- Carries and turns a welding table.
- Datum: the table's underside, measured downward.
- Table: 22 mm thick with a 50 mm centre bore; six M10 screws come up from below on a 135 mm circle.
- Ring gear: clamped by the same screws, with a 160 mm recess; its seat is at 15 mm. Two M6 screws keep it on when the table is off.
- An 8 mm dowel on that circle, 30 degrees from a table screw, clocks table and gear.
- Two taper roller bearings, 50 mm bore, with inner-ring outer faces at 32 and 102. Below them an M50 x 1.5 nut, 14 mm high.
- Seal lip for 70 mm, from 20 to 30.
- The table's centre takes an M10 lifting eye for 230 kg.
- Loads: 1962 N down, 640 N m bending, 150 N m torque, 500 A into the gear.

Table, gear and bearings must share one axis, so flange and shaft are turned as one piece from C45. The worst section is the 50 mm seat at the upper bearing: 640 N m there gives 52 MPa.

The 160 mm flange is 15 mm thick and fits the gear's recess. Six 11 mm holes let the table's screws pass, so they clamp gear, flange and table in one stack. Two M6 threads hold the gear alone. The dowel hole is 8.3 mm: the pin only clocks the parts, and the clamped faces carry the torque. The flange is oiled and not painted, as the current crosses it.

A 50 mm spigot rises 22 mm, flush with the table's face, and holds the eye's thread, so the lift pulls on the spindle. Below, a 70 mm step carries the seal, and a relief lets the nut press on the bearing ring.

The model, in OpenSCAD:

```openscad
// Spindle. z = 0 is the positioner's tilt axis, 100 below the table's underside; z runs up.

$fn = 96;
eps = 0.01;

TABLE_H = 122;  // table face above the tilt axis
SLIP = 0.03;
RUN = 0.05;
LEAD_IN = 0.5;
BEARING_FIT = 0.025;
CLEAR_10 = 11;  // ISO 273 clearance hole
PITCH_10 = 1.5;
RELIEF_W = 3;
RELIEF_DEPTH = 1.2;
TABLE_T = 22;
SPIGOT_D = 50;
EYE_THREAD = 10;
FLANGE_D = 160;
FLANGE_T = 15;
TABLE_PCD = 135;
TABLE_SCREWS = 6;
DOWEL_ANGLE = 30;
DOWEL_SLIP = 8.3;
BIG_BEARING_BORE = 50;  // 30210
BIG_SEAL_D = 70;
BIG_NUT_D = BIG_BEARING_BORE;
BIG_NUT_H = 14;
CONES = [68, -2];  // backs of the upper and the lower cone
TABLE_UNDER = TABLE_H - TABLE_T;
FLANGE_UNDER = TABLE_UNDER - FLANGE_T;
SPINDLE_END = CONES[1] - BIG_NUT_H - 1;

// The point that lies a given distance from one corner towards another.
function towards(from, to, distance) =
    let (a = [from[0], from[1]], b = [to[0], to[1]])
    a + (b - a) * distance / norm(b - a);

// A profile of [r, z] points; a third number chamfers that corner.
function chamfered(points) =
    let (n = len(points))
    [for (k = [0 : n - 1])
        let (p = points[k])
        each len(p) == 2
            ? [p]
            : [towards(p, points[(k + n - 1) % n], p[2]),
               towards(p, points[(k + 1) % n], p[2])]];

module ring_of(pcd, count, start = 0) {
    for (k = [0 : count - 1])
        rotate(start + 360 * k / count)
            translate([pcd / 2, 0, 0])
                children();
}

// A blind tapped hole, running down from z = 0, for a screw that goes in so far.
module tap_hole(d, pitch, engaged) {
    thread = ceil(engaged + 1.5 * pitch);
    drilled = thread + ceil(1.6 * pitch);
    core = (d - pitch) / 2;
    rotate_extrude()
        polygon([
            [0, eps], [d / 2, eps], [d / 2, -thread], [core, -thread],
            [core, -drilled], [0, -drilled - 0.6 * core]
        ]);
}

// A hole through the flange.
module flange_hole(d) {
    translate([0, 0, FLANGE_UNDER - 1])
        cylinder(d = d, h = FLANGE_T + 2);
}

SPINDLE_THREAD = [CONES[1] + 1 - RELIEF_W, SPINDLE_END];  // M50 x 1.5, from the relief to its end
SPINDLE_SEAT = [BIG_BEARING_BORE + BEARING_FIT, SPINDLE_THREAD[0] + RELIEF_W, CONES[0]];  // ground: diameter, from, to
SPINDLE_PROFILE = [
    [0, SPINDLE_END],
    [BIG_NUT_D / 2, SPINDLE_END, 1],
    [BIG_NUT_D / 2, SPINDLE_THREAD[0]],
    [BIG_NUT_D / 2 - RELIEF_DEPTH, SPINDLE_THREAD[0]],
    [BIG_NUT_D / 2 - RELIEF_DEPTH, SPINDLE_THREAD[0] + RELIEF_W],
    [SPINDLE_SEAT[0] / 2, SPINDLE_SEAT[1]],
    [SPINDLE_SEAT[0] / 2, SPINDLE_SEAT[2]],
    [BIG_SEAL_D / 2, CONES[0], 1],
    [BIG_SEAL_D / 2, FLANGE_UNDER],
    [(FLANGE_D - RUN) / 2, FLANGE_UNDER, 1],
    [(FLANGE_D - RUN) / 2, TABLE_UNDER, LEAD_IN],
    [(SPIGOT_D - SLIP) / 2, TABLE_UNDER],
    [(SPIGOT_D - SLIP) / 2, TABLE_H, LEAD_IN],
    [0, TABLE_H]
];
EYE_ENGAGED = 17;

module spindle() {
    difference() {
        rotate_extrude($fn = 240)
            polygon(chamfered(SPINDLE_PROFILE));

        translate([0, 0, TABLE_H])
            tap_hole(EYE_THREAD, PITCH_10, EYE_ENGAGED);

        ring_of(TABLE_PCD, TABLE_SCREWS)
            flange_hole(CLEAR_10);

        ring_of(TABLE_PCD, 1, DOWEL_ANGLE)
            flange_hole(DOWEL_SLIP);

        // M6; the gear stays on the spindle when the table is off
        ring_of(TABLE_PCD, 2, 90)
            flange_hole(6);
    }
}

spindle();
```
